A servo with a planetary reducer drives a pinion along a rack. This part joins the reducer to the moving steel plate below it and lets the fitter set the tooth mesh.

- Reducer: 90 mm square flange with four M6 threads 14 mm deep on a 100 mm circle, at 45 degrees to its sides. Its 68 mm neck reaches 30 mm below the flange. The motor and its adapter on top are 130 mm square.
- Steel plate: at least 24 mm thick, may be tapped, with a 76 mm opening for the neck.
- Mesh adjustment: 2 mm either way, square to the rack.
- Pinion force at peak, on a 24 mm radius: 4.45 kN along the rack, 1.7 kN pushing away from it and 1.6 kN along the pinion's axis, acting 60 mm below the steel plate's top.
- Space: 200 mm square to the rack by 132 mm along it, centred on the pinion.
- The underside must sit flat on the steel plate.

Yearly need: 90.

The reducer must be centred exactly and still shift by 2 mm, so the plate carries a fitted bore and slotted fixings.

I use 6061-T6 flat bar, faced to 12 mm, 190 x 130 mm. The 68 mm bore centres the neck. The neck has 4 mm of room all round in the opening below, more than the adjustment needs.

Four M6 screws enter from underneath. Their heads are sunk 6.5 mm so that the plate lies flat, and 5.5 mm of metal stays under them.

Four M8 slots stand at 160 x 64 mm, outside the motor's 130 mm square, so they can be reached with the drive in place. Each has 4 mm of run, square to the rack. Friction alone holds the mesh. The sideways 4.8 kN, the reaction torque of 4.45 x 24 = 107 N m and the axial thrust together ask for about 10.4 kN in each screw at a coefficient of 0.15. The pinion force also tilts the plate, as it acts 60 mm below the joint: 4.45 x 60 = 267 N m, on screw rows 64 mm apart, takes 2.1 kN of clamping from each screw of one row, and the tilt square to the rack takes another 0.2 kN. So each screw needs about 12.7 kN, which M8 with washers gives on aluminium.

CAD program (CadQuery, mm):

```python
"""Motor plate."""

import cadquery as cq

CLEAR = {3: 3.2, 4: 4.5, 5: 5.5, 6: 6.6, 8: 9, 10: 11, 12: 13.5, 16: 17.5}
SPOTFACE = {5: 10, 6: 11, 8: 15, 10: 18, 16: 34}
LEAD_IN = 0.5
MOTOR_PLATE_L, MOTOR_PLATE_W, MOTOR_PLATE_T, MOTOR_SLOTS, MESH_SET = 190, 130, 12, (80, 32), 4
REDUCER_NECK = 68
REDUCER_PCD = 100

plate = (
    cq.Workplane("XY")
    .box(MOTOR_PLATE_L, MOTOR_PLATE_W, MOTOR_PLATE_T, centered=(True, True, False))
    # the slots set the mesh
    .faces(">Z")
    .workplane(origin=(0, 0, 0))
    .rarray(2 * MOTOR_SLOTS[0], 2 * MOTOR_SLOTS[1], 2, 2)
    .slot2D(MESH_SET + CLEAR[8], CLEAR[8])
    .cutThruAll()
    # neck
    .faces(">Z")
    .workplane(origin=(0, 0, 0))
    .cskHole(REDUCER_NECK, REDUCER_NECK + 2 * LEAD_IN, 90)
    # reducer
    .faces("<Z")
    .workplane(origin=(0, 0, 0))
    .polarArray(REDUCER_PCD / 2, 45, 360, 4)
    .cboreHole(CLEAR[6], SPOTFACE[6], 6.5)
)

result = plate
```
